Purpose: seal the rear cover of a robot's elbow casing, which houses a motor and a coiled harness, to IP54.

- Datum: the roll axis on the casing's rear face; y toward the motor, z up.
- The casing's edge is a 6 mm wall. It follows a 160 mm circle joined to a motor bay from y = 20 to 121 and z = -60 to 60, with 16 mm corners.
- M5 screws at (-61, ±37), (8, ±71) and (92, ±60). Their bosses are 16 mm in diameter on the cover; on the casing they are 14 mm inside the wall and 16 mm outside it.
- 4 mm dowels at (-30, ±65), in bosses of 16 mm on the cover and 12 mm on the casing.
- The inside must stay open for motor and harness.
- Gap when clamped: 1.2 mm.
- Oil mist and dust, 0 to 45 °C.
- 3,000 a year.

One closed loop seals round and square rooms together, with no joint between them. It is NBR sheet, 1.5 mm thick, squeezed by 20 % in the 1.2 mm gap.

The band covers the wall: 5.5 mm wide on the round part, whose outside stays 0.5 mm inside the casing's edge, and 6 mm round the motor bay. A screw hole in the middle of such a band would cut it through, so the screws and dowels stand at its edge or beside it, and each gets a 15 mm round land. This fits on the cover's 16 mm bosses. Inside the casing it overhangs the screw bosses by 0.5 mm and the dowel bosses by 1.5 mm, which does no harm: 4.25 mm of rubber is still clamped round each screw hole. Screw holes are 5.5 mm. The dowel holes are 4.5 mm, so the gasket hangs on the pins while the cover goes on.

Where lands meet the band, the notches are rounded to 1 mm, because a steel rule cannot be bent into a sharp inside corner.

The model, in build123d:

```python
"""Rear gasket, drawn flat: x and y here are y and z on the casing, and the face at z = 0 lies on the casing."""

import math
from build123d import *

CLEARANCE = {3: 3.4, 4: 4.5, 5: 5.5, 6: 6.6, 8: 9, 10: 11, 16: 18}
UP, DOWN, NEAR, FAR, FRONT, REAR = (Vector(v) for v in ((0, 0, 1), (0, 0, -1), (0, -1, 0), (0, 1, 0), (-1, 0, 0), (1, 0, 0)))
BARREL_R = 80
CASING_WALL = 6
GASKET_T = 1.5


def oblong(u0, u1, v0, v1, r=0):
    return [(u0, v0, r), (u1, v0, r), (u1, v1, r), (u0, v1, r)]


def outline(plane, corners, inset=0.0):
    """A face from corners (u, v, radius) that run anticlockwise, drawn in by inset."""
    points, runs = [Vector(c[0], c[1]) for c in corners], []
    for k, corner in enumerate(corners):
        come, go = (points[k] - points[k - 1]).normalized(), (points[(k + 1) % len(points)] - points[k]).normalized()
        turn = math.atan2(come.cross(go).Z, come.dot(go))
        inward = UP.cross(come + go).normalized()
        tip = points[k] + inward * (inset / math.cos(turn / 2))
        r = max(corner[2] - math.copysign(1, turn) * inset, 0.5) if len(corner) > 2 and corner[2] else 0
        leg = r * abs(math.tan(turn / 2))
        runs.append((tip - come * leg, tip + inward * math.copysign(r / math.cos(turn / 2) - r, turn), tip + go * leg))
    edges = []
    for k, (start, middle, end) in enumerate(runs):
        if (start - runs[k - 1][2]).length > 1e-6:
            edges.append(Edge.make_line(runs[k - 1][2], start))
        if (end - start).length > 1e-6:
            edges.append(Edge.make_three_point_arc(start, middle, end))
    return plane * Face(Wire(edges))


MOTOR_BAY = oblong(20, 121, -60, 60, 16)
REAR_SPOTS, REAR_PINS = [(-61, 37), (-61, -37), (8, 71), (8, -71), (92, 60), (92, -60)], [(-30, 65), (-30, -65)]  # y, z from the roll axis

with BuildPart() as gasket:
    with BuildSketch():
        Circle(BARREL_R - 0.5)
        add(outline(Plane.XY, MOTOR_BAY))
        Circle(BARREL_R - CASING_WALL, mode=Mode.SUBTRACT)
        add(outline(Plane.XY, MOTOR_BAY, CASING_WALL), mode=Mode.SUBTRACT)
        with Locations(REAR_SPOTS + REAR_PINS):
            Circle(7.5)
        for amount in (1, -1):  # rounds the notches for the rule
            offset(amount=amount)
        for spots, hole in ((REAR_SPOTS, CLEARANCE[5]), (REAR_PINS, CLEARANCE[4])):
            with Locations(spots):
                Circle(hole / 2, mode=Mode.SUBTRACT)
    extrude(amount=GASKET_T)

result = gasket.part
```
